- Upper plate of a hub for a two-blade folding propeller; turns at up to 2,800 rpm.
- Datum: rotor axis; blades pivot at x = ±32 mm.
- Lower hub: a central block, 30 x 24 mm, carries this plate 8 mm above the blade seats. Four M3 screws on a 23 mm circle, at 45°, go through into the motor.
- Each pivot is an M5 bolt from above, tightened on an 8 mm long steel bush.
- Disc springs, 16 mm across, push up round each pivot with 150 N.
- Each blade pulls outward with 1.2 kN (70 g at 0.2 m). This plate takes up to half.
- One per propeller, four propellers per aircraft: 400 a year.

With a plate above as well as below, each pivot bolt is held at both ends instead of standing out from the hub, so the blade's pull shears it in two planes.

The plate is 4 mm thick. At its weakest section, in the middle, it is 30 mm wide less a 10 mm hole, or 80 mm², so 600 N gives 7.5 MPa; the bolt's pressure on its hole is 30 MPa. That is little for 7075, which leaves margin for the repeated load of every flight.

It is milled from a block, 98 mm long, tapering from 30 mm at the block to 22 at the ends, with 8 mm corners. The ends still cover the 16 mm springs fully. The bolt holes have only 0.1 mm of play, which keeps both blades at one radius; the M3 holes are plain clearance. There is also a 10 mm hole in the middle and a 7 mm hole on each side of it.

The model, in CadQuery:

```python
"""Hub cap."""

import cadquery as cq

HUB_BOLT_CIRCLE = 23
PILOT_D = 10
PIVOT_R = 32
HUB_L = 98
HUB_W = 30
HUB_END_W = 22
HUB_CAP_T = 4
HUB_BLOCK = 30
CLEAR = {2: 2.4, 2.2: 2.6, 2.5: 2.9, 2.9: 3.3, 3: 3.4, 4: 4.5, 5: 5.5, 6: 6.6}
SIDES = (-1, 1)


def outline(points, height, radius=0):
    """A polygon with rounded corners, as a plate."""
    plate = cq.Workplane("XY").polyline(points).close().extrude(height)
    if radius:
        plate = plate.edges("|Z").fillet(radius)
    return plate


def hub_outline(height):
    right = [(HUB_BLOCK / 2, -HUB_W / 2), (HUB_L / 2, -HUB_END_W / 2), (HUB_L / 2, HUB_END_W / 2), (HUB_BLOCK / 2, HUB_W / 2)]
    return outline(right + [(-x, -y) for x, y in right], height, 8)


result = (
    hub_outline(HUB_CAP_T)
    .faces(">Z")
    .workplane(origin=(0, 0, 0))
    .polarArray(HUB_BOLT_CIRCLE / 2, 45, 360, 4)
    .hole(CLEAR[3])
    .pushPoints([(i * PIVOT_R, 0) for i in SIDES])
    .hole(5.1)
    .pushPoints([(0, 0)])
    .hole(PILOT_D)
    .pushPoints([(i * (PIVOT_R - 12), 0) for i in SIDES])
    .hole(7)
)
```
